The rod of an electric cylinder carries thrust from the piston to the rod end and slides through a seal, while the ball screw runs inside it.

Datum: its front end.
- Front: the rod end screws in with M16 x 1.5, 20 mm long.
- Rear: the piston's front face lies at 194 mm. It has a 20 mm centring seat, 2.5 mm deep, then an M18 x 1 thread for another 16 mm.
- Inside: a 12 mm screw with a 13.7 mm bush at its tip, reaching to within 26.5 mm of the front.
- Outside: a bronze bush of 20 mm bore, 25 mm long, and a polyurethane wiper. Stroke 150 mm at 250 mm/s. At full stroke the bush's middle lies 204.5 mm behind the rod end's tip, and the middle of the piston's guide band another 65.6 mm back.
- Load: 2,100 N push and pull; 2 kg hanging at the front; 250 N by hand, downward, on the rod end.
- Splashes on the extended length.
- Yearly need: 400.

Since the screw runs inside, I start from drawn C45 tube and turn only the ends. The outside is ground to 19.92 mm and hard chromed 0.02 mm thick, which brings it to 19.96 mm: 20 f8, a running fit in the 20 mm bush and a surface that resists splashes and the wiper.

The bore is 14 mm, 0.3 mm over the screw's tip bush. In front it opens to M16 x 1.5, threaded 22 mm deep so that the plug never bottoms; 1.96 mm of wall remains outside that thread.

The full diameter is 196.5 mm long and ends 2.5 mm inside the piston, where the seat centres it. Behind it is a 17 mm tail with M18 x 1. The tail's thread relief, 16.6 mm across, is the weakest section: 62.5 mm² under 2,100 N gives 34 MPa. Bending adds more: at full stroke the hand and the 2 kg, 270 N together at the rod end's tip, load the guide band with 840 N. The relief begins 42.6 mm ahead of the band's middle, so it bends under 36 Nm; its section modulus of 222 mm³ makes that 161 MPa. The sum is 195 MPa, and C45 yields above 300 MPa even when normalised.

The part in build123d (millimetres):

```python
"""Rod."""

import math
from build123d import *

STROKE = 150  # the barrel is 73.5 longer than the stroke
OVERTRAVEL = 3  # from each end of the stroke to its bumper; tolerances take 0.9 and braking from full speed 1.2
LEAD_IN, EDGE = 0.5, 0.3
BARREL_LEN = 73.5 + STROKE
CAP_LEN = 26
SPIGOT_LEN = 5.5
BUMPER_T = 5
REAR_RECESS_DEPTH = 1
ROD_D, ROD_BORE = 19.92, 14  # 20 f8 with its chrome
ROD_OUT = 22.5
COLLAR_LEN = 9
PLUG_D, PLUG_PITCH, PLUG_LEN = 16, 1.5, 20  # rod end in the rod
TAIL_D, TAIL_LEN = 18, 17  # rod in the piston
ROD_SEAT_LEN = 2.5
FINE = 1  # pitch of the other fine threads
RELIEF_W = 2
PISTON_BODY = 30.5
NUT_LEN = 26
BARREL_END = CAP_LEN + BARREL_LEN
REAR_BUMPER_X = BARREL_END - SPIGOT_LEN + REAR_RECESS_DEPTH - BUMPER_T
NUT_X = REAR_BUMPER_X - OVERTRAVEL - NUT_LEN
PISTON_X = NUT_X - PISTON_BODY
ROD_X = COLLAR_LEN - ROD_OUT
ROD_LEN = PISTON_X + ROD_SEAT_LEN - ROD_X


def half_section(outside, inside=None):
    """The face to revolve about z between two outlines that run the same way."""
    inside = inside or [(0, outside[0][1]), (0, outside[-1][1])]
    corners = list(dict.fromkeys((d / 2, z) for d, z in outside + inside[::-1]))
    with BuildSketch(Plane.XZ) as section:
        with BuildLine():
            Polyline(corners, close=True)
        make_face()
    return section.sketch


def pin_outline(d, start, end, edge=EDGE):
    return [(d - 2 * edge, start), (d, start + edge), (d, end - edge), (d - 2 * edge, end)]


def bore_outline(d, start, end, edge=EDGE):
    return [(d + 2 * edge, start), (d, start + edge), (d, end - edge), (d + 2 * edge, end)]


def stud_outline(d, pitch, face, length, relief=RELIEF_W):
    """A male thread from its shoulder to its tip, with run-out groove and chamfer; length has a sign."""
    way, root = math.copysign(1, length), d - 1.4 * pitch
    groove = [(root, 0), (root, relief), (d, relief)] if relief else [(d, 0)]
    return [(dia, face + way * z) for dia, z in (*groove, (d, abs(length) - 0.7 * pitch), (root, abs(length)))]


ROD_THREAD, ROD_CORE = PLUG_LEN + 2, PLUG_LEN + 6

core = PLUG_D - PLUG_PITCH
inside = [
    (PLUG_D, 0), (PLUG_D, ROD_THREAD), (core, ROD_THREAD), (core, ROD_CORE), (ROD_BORE, ROD_CORE),
    *bore_outline(ROD_BORE, 0, ROD_LEN + TAIL_LEN, LEAD_IN)[2:]]
with BuildPart() as rod:
    revolve(half_section(pin_outline(ROD_D, 0, ROD_LEN) + stud_outline(TAIL_D, FINE, ROD_LEN, TAIL_LEN), inside), Axis.Z)

result = rod.part
```
